In a dial gauge's gear train, a wheel loaded by a hairspring takes up the tooth play. Design the arbor that joins the two. Heights are from the main plate's rear face, forward positive.

The front jewel fills 0 to 1, the rear one -4.4 to -3.4; both have 1 mm bores. The wheel is brass, 1 thick, with a 2 mm bore, and its front face must sit at -2. The hairspring strip, 0.05 x 0.8 mm, is centred at -1.1; its innermost coil is 2.4 from the axis. A bought flat-sided taper pin, 1.04 to 0.98 mm over a length of 3, wedges its end.

The spring's torque rises to 0.2 N mm, and the arbor makes about four turns each way per measurement, thousands of times a year. It must run almost without friction. Build rate: 3,000 gauges a year, one in each.

Low friction in jewels calls for thin, hard, smooth pivots. The arbor is turned from stainless 420, cross drilled, hardened, then ground on the pivots and the wheel's seat.

The pivots are 0.97 mm, with 0.03 mm of play in the jewels. The shoulders behind them stop 0.05 mm short of each jewel, which leaves 0.1 mm of end play in all. At the front a 1.8 mm collar forms that shoulder.

The wheel presses on a 2.03 mm seat from the rear until it meets a boss, which fixes its front face at -2.

The boss is 3 mm across, the length of the taper pin, and stays 0.9 mm inside the first coil. A 1 mm hole goes straight through it at -1.1, with 0.4 mm of metal before and behind. The pin jams in that hole and holds the strip against its side.

The part in OpenSCAD (millimetres):

```openscad
// Take-up arbor.

$fn = 96;

FINE_PRESS = 0.03;
PLAY = 0.03;  // running clearance
END_SHAKE = 0.05;  // axial play at an arbor's shoulder
WHEEL_T = 1;
WHEEL_BORE = 2;
REAR_LEVEL = -3;
BRIDGE_T = 1;
TRAIN_GAP = 3.4;
JEWEL_BORE = 1;
PIVOT_D = JEWEL_BORE - PLAY;
COLLAR_D = 1.8;
HAIR_Z = -1.1;
BOSS_D = 3;
TANG_HOLE = 1;
WHEEL_SEAT = WHEEL_BORE + FINE_PRESS;
TRAIN_PIVOT = [-TRAIN_GAP - BRIDGE_T, [PIVOT_D, END_SHAKE - TRAIN_GAP]];
TAKE_UP_ARBOR = concat(TRAIN_PIVOT, [
    [WHEEL_SEAT, REAR_LEVEL + WHEEL_T],
    [BOSS_D, -0.2],
    [COLLAR_D, -END_SHAKE],
    [PIVOT_D, BRIDGE_T]
]);

function end_chamfer(r) = r < 0.8 ? 0.1 : 0.25;

// Half section [radius, height] of a stepped shaft, from its rear end to its front; both ends are chamfered.
function step_outline(steps) =
    let (
        heights = concat([steps[0]], [for (i = [1 : len(steps) - 1]) steps[i][1]]),
        points = [
            for (i = [1 : len(steps) - 1], z = [heights[i - 1], heights[i]])
                [steps[i][0] / 2, z]
        ],
        last = len(points) - 1,
        r0 = points[0][0],
        z0 = points[0][1],
        r1 = points[last][0],
        z1 = points[last][1],
        c0 = end_chamfer(r0),
        c1 = end_chamfer(r1)
    )
    concat(
        [[0, z0], [r0 - c0, z0], [r0, z0 + c0]],
        [for (i = [1 : last - 1]) points[i]],
        [[r1, z1 - c1], [r1 - c1, z1], [0, z1]]
    );

// A half section, revolved about z.
module turned(outline) {
    rotate_extrude()
        polygon(outline);
}

module tang_hole() {
    translate([0, 0, HAIR_Z])
        rotate([0, 90, 0])
            cylinder(d = TANG_HOLE, h = 2 * BOSS_D, center = true);
}

difference() {
    turned(step_outline(TAKE_UP_ARBOR));
    tang_hole();
}
```
